Dust and splash (IP54) must not follow a motor's power lead into the housing. This part seals three places at once, under a rigid hood that two screws pull down.

1. Housing: flat seat, z = 0, with a wire hole 6.8 across at x = 2.8, through a wall about 5 thick.
2. Hood: its room at the foot is a T, 19 wide from x = -6.5 to 2.2, then 8.4 wide to x = 7.5. A rib in it begins 1.6 above the seat. The front wall, x = -8 to -6.5, has a doorway 7.6 wide, open below, with a round top centred at z = 5.7.
3. Lead: four wires of 1.6 in a loose sleeve, 7.6 inside, which is crimped on in front of the hood. The wires must thread straight through on the bench, then turn down into the hole.

The place reaches 95 °C, with some oil about. 20,000 a year.

One rubber piece can seal all three places if each face is a little oversize. I press it in NBR, which stands oil and is good to 100 °C; that leaves only 5 K, so the heat run must confirm it.

A pad 1.6 mm thick fills the T with 0.2 mm over all round and corks the hood's foot. Below it a bush, 7.2 mm across and 5 mm long, is tight in the wire hole; its end tapers so that it starts easily. An arched collar 8 mm wide closes the doorway.

In front stands a nozzle, 7.6 mm across and 4.5 long, for the sleeve to be crimped on. Four straight bores of 1.3 mm grip the 1.6 mm wires one by one, since a single hole would leak between them. Behind, they open into a 4.8 mm throat where the wires close up. The bush is hollow, 5 mm inside, to let them turn down.

The part in OpenSCAD (millimetres):

```openscad
// Power grommet.

$fn = 96;

DRAFT = 1;
LEAD_IN = 0.5;
EDGE = 0.3;
MOUTH = 0.2;
HOOD_WALL = 1.5;
LEDGE_R = 2.8;
POWER_HOOD = [-8, 9, 22, 11];  // front, rear, width, height
HOOD_R = 0.8;
POWER_SCREWS = [[6, -8], [6, 8]];
POWER_HOLE = [2.8, 6.8];  // behind the hood's origin, and across
BUSH_WALL = 0.9;
BUSH_L = 5;
EXIT_H = 5.7;
GROMMET_W = 8;
NOZZLE_L = 4.5;
NOZZLE_D = 7.6;
DOOR_FLARE = 0.15;
GROMMET_FIT = 0.2;  // a side, in the wire hole and all round in the hood
PAD_T = 1.6;
THROAT_D = 4.8;  // the four wires close up in it
WIRE_PITCH = 2.2;
POWER_GROMMET = [-POWER_HOOD[0], NOZZLE_L, 1.3, 2];  // to the hood's face, nozzle, bore, bores in each row
eps = 0.01;


// A corner of the hood that is cut down for its screw.
module ledge(screw, z, h, r1, r2) {
    hull()
        for (dx = [0, 10], dy = [0, 10])
            translate([screw[0] + dx, screw[1] + sign(screw[1]) * dy, z])
                cylinder(h = h, r1 = r1, r2 = r2);
}

// An opening round the lead that is open below, with draft.
module arch(width) {
    radius = width / 2;
    translate([0, EXIT_H]) circle(radius);
    polygon([
        [-radius, EXIT_H], [-radius - DOOR_FLARE, 0],
        [radius + DOOR_FLARE, 0], [radius, EXIT_H]
    ]);
}

// The room at the foot of the hood, before the ledges are cut.
module pad_outline() {
    inset = HOOD_WALL + HOOD_R;
    translate([POWER_HOOD[0] + inset, -POWER_HOOD[2] / 2 + inset])
        offset(r = HOOD_R + GROMMET_FIT)
            square([POWER_HOOD[1] - POWER_HOOD[0] - 2 * inset, POWER_HOOD[2] - 2 * inset]);
}

module pad() {
    ledge_r = LEDGE_R + HOOD_WALL * 0.8 - POWER_HOOD[3] * tan(DRAFT) - GROMMET_FIT;
    difference() {
        hull() {
            linear_extrude(PAD_T - EDGE) pad_outline();
            linear_extrude(PAD_T) offset(delta = -EDGE) pad_outline();
        }
        for (screw = POWER_SCREWS) {
            ledge(screw, -eps, PAD_T + 2 * eps, ledge_r, ledge_r);
            // chamfer along the ledge
            ledge(screw, PAD_T - EDGE, EDGE + eps, ledge_r, ledge_r + EDGE + eps);
        }
    }
}

// Pins along the lead, from start forward to end.
module grommet_pins(start, end, bore, count = 1) {
    for (i = [0 : count - 1], j = [0 : count - 1])
        translate([
            end,
            (i - (count - 1) / 2) * WIRE_PITCH,
            EXIT_H + (j - (count - 1) / 2) * WIRE_PITCH
        ])
            rotate([0, 90, 0]) cylinder(h = start - end, d = bore);
}

// Straight through, so that the lead can be threaded; several bores open into one throat.
module grommet_bores(face, nozzle, bore, count) {
    grommet_pins(HOOD_WALL - face + eps, -face - nozzle - eps, bore, count);
    if (count > 1)
        grommet_pins(HOOD_WALL - face + eps, -face - LEAD_IN, THROAT_D);
}

module grommet_well(hole) {
    translate([hole[0], 0, -BUSH_L - eps])
        cylinder(h = BUSH_L + PAD_T + 2 * eps, r = hole[1] / 2 - BUSH_WALL);
}

// A pad that corks the hood, with a bush that is tight in the wire hole and a nozzle that is tight on the lead
module grommet(hole, face, nozzle, bore, count) {
    bush = hole[1] / 2 + GROMMET_FIT;
    difference() {
        union() {
            pad();
            translate([-face, 0, 0])
                rotate([90, 0, 90]) linear_extrude(HOOD_WALL) arch(GROMMET_W);
            grommet_pins(-face + eps, -face - nozzle, NOZZLE_D);
            translate([hole[0], 0, 0])
                rotate_extrude()
                    polygon([
                        [0, PAD_T / 2], [bush, PAD_T / 2], [bush, 1 - BUSH_L],
                        [hole[1] / 2 - MOUTH, -BUSH_L], [0, -BUSH_L]
                    ]);
        }
        grommet_well(hole);
        grommet_bores(face, nozzle, bore, count);
    }
}

grommet(POWER_HOLE, POWER_GROMMET[0], POWER_GROMMET[1], POWER_GROMMET[2], POWER_GROMMET[3]);
```
